A mobile X-ray unit keeps its tube head upright with a link that runs parallel to the main arm. The link joins two steel eyes, 20 mm in diameter and 49.4 mm long, with axes 790 mm apart. The overhanging head pushes on it endways, most when the arm is fully raised: about 1.5 kN of compression. In that position the 40 mm high arm lies only 52.7 mm away, axis to axis, and about 25 mm must stay free between the two for a finger. 200 links a year are needed.

Compression on a long, slender piece makes buckling the case to design for, while the finger gap keeps it thin: 52.7 mm less half the arm and 25 mm leaves about 8 mm on this side of the axis.

A steel tube of 16 mm with a 2 mm wall fits, with 24.7 mm left free. Pinned at both ends over 790 mm, it buckles at about 7.1 kN, nearly five times the load. A solid 12 mm bar would be heavier and buckle at 3.3 kN.

S235 is enough, since buckling depends on stiffness and not on strength. The tube is sawn, and both ends are milled to the eyes' 20 mm round. The copes set the eyes 790 mm apart for welding. That distance must match the arm's, or the head would tip as it rises.

The model, in CadQuery:

```python
"""Link."""

import cadquery as cq

ARM_L = 790
LINK_D = 16
EYE_D = 20

link = (
    cq.Workplane("YZ", origin=(-6.5, 0, 0))
    .circle(LINK_D / 2)
    .circle((LINK_D - 4) / 2)
    .extrude(-(ARM_L - 13))
)
eyes = (
    cq.Workplane("XZ")
    .pushPoints([(x, 0) for x in (0, -ARM_L)])
    .circle(EYE_D / 2)
    .extrude(LINK_D, both=True)
)

result = link.cut(eyes)
```
